The floor of a shielded X-ray cabinet is a layer of soft lead, 18 mm thick, that needs a hard cover. This piece closes the 800 mm between two outer floor plates of 10 mm, to which it is welded edge to edge, and it reaches from the front wall's lead to the rear wall's, 2254 mm apart. Three steel ties, welded to a deck below, 50 mm in diameter and flush with the lead's top, stand on its middle line at 155, 1327 and 1927 mm from the front edge; each has an M16 thread and holds the floor down. Over each of the two rear ties a steel pad of 120 x 220 x 20 mm is welded to this piece, with a 32 mm hole round the screw's head. Feet of a track stand on these pads, and one foot may take the whole moving weight of 585 kg. Twelve are needed a year.

The plate has to spread foot loads, hold down on three ties and weld flush to its neighbours. S235 plate, laser cut, does this with no further machining. I make it 10 mm thick, the same as the outer plates, so the butt seams are level on both faces.

The plate is a plain rectangle of 800 x 2254 mm. Its three holes are 19.5 mm, which gives an M16 screw 1.75 mm all round. The ties are welded to the deck below and the plates are welded to each other, so their errors add up at these holes.

The load goes through the ties and not into the lead. The whole 585 kg is 5.7 kN. Over a tie the pad presses on the plate only outside its own 32 mm hole. On the ring between that hole and the 50 mm tie's edge, 1159 mm², that is 4.9 MPa, which is little for steel. Both seams run 400 mm from the row of ties, so neither lies under a track foot.

The model, in FreeCAD:

```python
"""Middle floor plate, drawn where it lies in the cabinet.

x runs from the cabinet's left end and y from its front face, so the plate's front edge is at y = 23; z = 0 is its underside.
The list of ties is the whole floor's; only the three at x = 2150 meet this plate.
"""

import FreeCAD as App
import Part
from FreeCAD import Vector

LENGTH = 4300
DEPTH = 2300
SKIN = 5
LEAD = 18
DECK = 10
FLOOR_SEAM = 1750
FLOOR_TIE_ROW = 178
TRACK_X = LENGTH / 2
TRACK_Y = 1650
TRACK_GAUGE = 600
BED_FEET = (-1840, -690, 0, 690, 1840)
CLEAR = {3: 3.4, 4: 4.5, 5: 5.5, 6: 6.6, 8: 9, 10: 11, 12: 13.5, 16: 17.5, 20: 22}


def row(pitch, count):
    return [(k - (count - 1) / 2) * pitch for k in range(count)]


def sheet(span, thick, cuts=()):
    """A flat sheet over span (x0, x1, y0, y1), less windows (x0, x1, y0, y1) and ports (x, y, d)."""
    def block(x0, x1, y0, y1):
        return Part.makeBox(x1 - x0, y1 - y0, thick, Vector(x0, y0, 0))

    part = block(*span)
    for cut in cuts:
        if len(cut) == 4:
            tool = block(*cut)
        else:
            x, y, d = cut
            tool = Part.makeCylinder(d / 2, thick, Vector(x, y, 0))
        part = part.cut(tool)
    return part


FLOOR_TIE_SPOTS = [(TRACK_X + x, y) for x in BED_FEET for y in (FLOOR_TIE_ROW, *(TRACK_Y + v for v in row(TRACK_GAUGE, 2)))]
x0 = FLOOR_SEAM
x1 = LENGTH - FLOOR_SEAM

result = sheet((x0, x1, SKIN + LEAD, DEPTH - SKIN - LEAD), DECK, [(x, y, CLEAR[16] + 2) for x, y in FLOOR_TIE_SPOTS])
Part.show(result)
```
